- Swings a toy's hind leg through 53°, 104 times a minute. One sits on each end of a common axle, and both legs must stay in phase without setting.
- Datum: axle axis, z outward from the toy's middle plane.
- Axle: steel hexagon, 3 mm across flats, ending at z = 27.5.
- Case bearing: 6.7 mm bore, z = 11.1 to 16.1. Nothing else lies round the axle between the two bearings.
- A drive link with a 5.2 mm eye, z = 16.4 to 18.4, must pull 9 mm from the axis, with up to 30 N in mid-stroke.
- The body's wall has a 10.4 mm hole from z = 22.8 to 24.2.
- The leg has a socket for a 9 mm round with flats 6 apart, 6.5 long, seated at z = 36.3, with the flats square to the line from the axle to the link's eye, and a 2.3 × 8 tapping screw on the axis.
- 400,000 a year, from one mould if possible.

The link can put 30 × 0.009 = 0.27 N m on the axle. A press fit 7.5 mm long on the 3 mm hexagon would carry all of it at about 24 MPa, within reach of acetal, which also runs well in the case and in the link's eye.

For phase, the hub runs on past the middle plane and ends in a half-round dog, 8 mm long. Two identical levers, one turned over, fit together in one position only. Each dog butts on the other's shoulder, which stops the press. The dogs meet before the hexagon grips, because the bore is relieved to 3.7 mm inside z = 20.

A 3.5 mm plate carries a 5 mm pin for the link. A collar stays 0.3 mm off the case as end float. Outward, a 9.3 mm root passes the body's hole and ends in the keyed stub, with a 1.9 mm pilot for the screw. Everything lies along the axle, so it is injection moulded without slides.

The model, in CadQuery:

```python
"""Hind lever. The hubs of both levers meet in half-round dogs, which set them in phase and stop the press."""

import math
import cadquery as cq

THIN = 1.2  # closed end of the link's pin
DRAFT = 0.6
PRESS = 0.05
PILOT = 1.9
HIND_PIN = 5
HIND_PIN_CORE = 1.6
HIND_ARM = 9
HIND_HEX, HIND_JOURNAL, AXLE_END = 3, 6.5, 27.5
HEX_TURN = 30  # a flat of the hexagon faces the link's pin
END_FLOAT, END_ROOM = 0.3, 0.4  # each way: the mouldings butt on each other, so a shaft's sawn length sets nothing
DOG = 4
SEAT_LONG, RELIEF = 7.5, 3.7  # the bore is without draft over this length, and relieved beyond it
CASE_HALF = 16.1
LINK_Z = (16.4, 18.4)
LEVER_Z = (18.7, 22.2)
STUB_D, STUB_FLATS, STUB_KEY, STUB_ROOT = 9, 6, 6.5, 9.3
LEG_TOP = 41
STUB_BELOW = 4.7


def slope(angle):
    return math.tan(math.radians(angle))


def post(at, z0, z1, d, draft=DRAFT):
    """A round post or hole, d across at z0, that widens by the draft toward z1."""
    long = abs(z1 - z0)
    cone = cq.Solid.makeCone(
        d / 2, d / 2 + long * slope(draft), long, cq.Vector(*at, z0), cq.Vector(0, 0, z1 - z0)
    )
    return cq.Workplane(obj=cone)


def rib(xs, ys, z0, z1, draft=DRAFT):
    """A rib or slot, of these limits at z0, that widens by the draft toward z1."""
    grow = abs(z1 - z0) * slope(draft)
    wide, deep = abs(xs[1] - xs[0]), abs(ys[1] - ys[0])
    return (
        cq.Workplane("XY", origin=(sum(xs) / 2, sum(ys) / 2, z0))
        .rect(wide, deep)
        .workplane(offset=z1 - z0)
        .rect(wide + 2 * grow, deep + 2 * grow)
        .loft(ruled=True)
    )


def pilot(at, z0, z1):
    """The cored hole for a tapping screw that enters at z0."""
    return post(at, z0, z1, PILOT, -DRAFT)


def about(middle, half):
    return middle - half, middle + half


def hexagon(across, turn=HEX_TURN):
    radius = across / 2 / math.cos(math.radians(30))
    angles = [math.radians(turn + 60 * i) for i in range(6)]
    corners = [(radius * math.cos(a), radius * math.sin(a)) for a in angles]
    return cq.Workplane("XY").polyline(corners).close()


def stub():
    """The keyed stub that a leg is screwed to."""
    end = LEG_TOP - STUB_BELOW
    key = post((0, 0), end, end - STUB_KEY, STUB_D).intersect(
        rib(about(0, STUB_FLATS / 2), about(0, (STUB_D + 1) / 2), end, end - STUB_KEY)
    )
    return (
        post((0, 0), end - STUB_KEY, LEVER_Z[1] - 0.5, STUB_ROOT)
        .union(key)
        .faces(">Z")
        .edges()
        .chamfer(0.4)
        .cut(pilot((0, 0), end, end - 7.2))
    )


seat = AXLE_END - SEAT_LONG
thick = LEVER_Z[1] - LEVER_Z[0]

arm = (
    cq.Workplane("XY", origin=(0, 0, LEVER_Z[0]))
    .circle(STUB_D / 2 + 1.5)
    .extrude(thick)
    .union(
        cq.Workplane("XY", origin=(HIND_ARM / 2, 0, LEVER_Z[0]))
        .slot2D(HIND_ARM + HIND_PIN + 3, HIND_PIN + 3)
        .extrude(thick)
    )
)

journal = (
    post((0, 0), CASE_HALF + END_FLOAT, -DOG, HIND_JOURNAL + 0.1, -DRAFT)
    .faces("<Z")
    .edges()
    .chamfer(0.3)
    .cut(rib(about(0, HIND_JOURNAL), (-HIND_JOURNAL, 0), DOG, -DOG - 1))
)

collar = post((0, 0), CASE_HALF + END_FLOAT, LEVER_Z[0], HIND_JOURNAL + 1.6)

pin = (
    cq.Workplane("XY", origin=(HIND_ARM, 0, LINK_Z[0]))
    .circle(HIND_PIN / 2)
    .extrude(LEVER_Z[0] - LINK_Z[0])
)

result = (
    arm.union(stub())
    .union(collar)
    .union(journal)
    .union(pin)
    .cut(hexagon(HIND_HEX - PRESS).extrude(AXLE_END + END_ROOM))
    .cut(post((0, 0), seat, -DOG - 1, RELIEF))
    .cut(post((0, 0), seat, seat + 0.8, RELIEF, -30))
    .cut(post((HIND_ARM, 0), LINK_Z[0] + THIN, LEVER_Z[1], HIND_PIN_CORE))
)
```
